One shaft carries and drives both arms of a 150 g toy robot.

- Datum: the robot's middle plane.
- Bearings: 1.6 mm grooves in the chest's sides, whose outer faces are 12.3 mm to the left and 20.2 mm to the right.
- Gear: hub from 4.0 to 9.75 mm left, 1.47 mm bore.
- Drive sleeves, one each side, at 20.8 to 38.8 mm, 1.47 mm bore. From 33.0 mm outward the bore has a flat 0.45 mm from the axis. Both sleeves must point the same way.
- Arms turn freely from 39 to 51 mm, in 1.7 mm bores.
- End caps start at 51.0 mm, with a 1.47 mm bore 2.5 mm deep.
- Torque: 0.05 N m lifting, up to 0.22 N m at the motor's rated torque.
- A fall lands on one arm, with several times the toy's weight of 1.5 N.
- 60,000 a year.

The caps set the length: 2 × 53.5 = 107 mm. The diameter is 1.5 mm, so strength has to come from the steel.

A fall on the left arm bends the shaft at the chest, about 33 mm from the arm's middle. A 1.5 mm round has a section modulus of 0.33 mm³. Soft wire yielding at 400 MPa would stay bent from about 4 N. Bolt steel tempered to 38 HRC, yielding near 1,000 MPa, takes about 10 N and springs back. It also carries the 0.22 N m, which twists it to 330 MPa.

It is wire, cropped to length with chamfered ends. It is knurled where gear, sleeves and caps press on, and nickel plated.

From each end a flat 0.3 mm deep runs in for 20.5 mm, both on the same side. The flats line the two sleeves up, and the step where each one ends stops the sleeve at its place, so the sleeves need no gauge.

CAD program (CadQuery, mm):

```python
"""Shoulder shaft, along z. z = 0 is its right end, 53.5 to the right of the robot's middle plane, and +z points to the robot's left."""

import cadquery as cq

LEAD_IN = 0.3
SHOULDER_SHAFT_D = 1.5
FLAT = 0.2  # of the shaft's diameter: the flats line up the two drive sleeves, and their ends stop the sleeves as they are pressed on
SHOULDER_SHAFT_X = (-53.5, 53.5)
FIN_FLAT_X = 33.0


def flat_on(d, z0, z1):
    """What a flat takes off the +y side of a shaft along z, and leaves standing in its bore."""
    return (
        cq.Workplane("XY", origin=(0, d / 2 - FLAT * d, z0))
        .box(2 * d, d / 2 + FLAT * d, z1 - z0, centered=(True, False, False))
    )


d = SHOULDER_SHAFT_D
length = SHOULDER_SHAFT_X[1] - SHOULDER_SHAFT_X[0]
point = LEAD_IN
flats = SHOULDER_SHAFT_X[1] - FIN_FLAT_X

wire = (
    cq.Workplane("XY")
    .cylinder(length, d / 2, centered=(True, True, False))
    .edges("%CIRCLE")
    .chamfer(point)
    .cut(flat_on(d, 0, flats).union(flat_on(d, length - flats, length)))
)

result = wire
```
